In the wall of a drinks kiosk is a wet niche where cups and shaker are filled, and this part is the ceiling over its filling places. Measured from the outer left corner at the wall, it rests on upright acrylic panels at 0 to 10 and 890 to 900 mm, and fills the 213 mm between the wall and a back panel; all joints must be watertight and easy to wipe. On a line 53 mm from the wall it holds five steel spouts (44 mm neck, 52 mm shoulder from below, 0.6 kg each) at 365, 485, 605, 725 and 845 mm, a coffee nozzle of 35.8 mm at 245 mm and an ice tube of 32 mm at 125 mm, and a 4 mm lamp cable comes down at 878 mm, 113 mm from the wall; 24 are made a year.

Everything around this ceiling is acrylic, so I make it of acrylic as well: the edges can then be bonded into joints that hold no dirt.

The plate is 900 × 213 mm and 10 mm thick. Bonded along all four edges, it spans only 213 mm the short way, and five spouts of 0.6 kg load it lightly.

The spouts' necks get 44.4 mm holes. That leaves 0.2 mm a side for adhesive, and a shoulder ring almost 4 mm wide that seals from below. Between two spouts 76 mm of material remain. The coffee nozzle's hole is 36 mm and the ice tube's 32.4 mm, close fits that let both end flush and leave no ledge to clean. A 10 mm hole passes the lamp's cable near the right end. Round the 4 mm cable it leaves a ring 3 mm wide, and left open that would let water through. So once the cable is in, the ring is filled through the plate's full 10 mm with neutral-curing, food-grade silicone, wiped flush below. To change the cable, the silicone is cut out and renewed.

A router cuts outline and holes from sheet in one clamping. At 24 a year, a mould would never pay.

The model, in CadQuery:

```python
"""Spout roof. Its outer left corner at the wall lies at x = -130, y = 12; y runs away from the wall, and z = 0 is the underside."""

import cadquery as cq

PANEL = 12
NICHE_HALF = 760
NICHE_STEP = -120
NICHE_BACK = 225
NICHE_WALL = 10
SPOUT_NECK = 44
SPOUT_BORE = 36
SPOUT_Y = 65
*SPOUT_X, COFFEE_X, ICE_X = (715 - 120 * k for k in range(7))
ICE_TUBE = 32  # it ends flush in the niche's roof, as does the coffee's nozzle

NICHE_LEFT, NICHE_OUT = NICHE_STEP - NICHE_WALL, NICHE_HALF + NICHE_WALL

roof = (
    cq.Workplane("XY", origin=(NICHE_LEFT, PANEL, 0))
    .box(NICHE_OUT - NICHE_LEFT, NICHE_BACK - PANEL, NICHE_WALL, centered=False)
    .faces(">Z")
    .workplane(origin=(0, 0, 0))
    .pushPoints([(x, SPOUT_Y) for x in SPOUT_X])
    .hole(SPOUT_NECK + 0.4)
    .pushPoints([(COFFEE_X, SPOUT_Y)])
    .hole(SPOUT_BORE)
    .pushPoints([(ICE_X, SPOUT_Y)])
    .hole(ICE_TUBE + 0.4)
    .pushPoints([(NICHE_HALF - 12, 125)])
    .hole(10)  # for the lamp's cable, then filled with silicone
)

result = roof
```
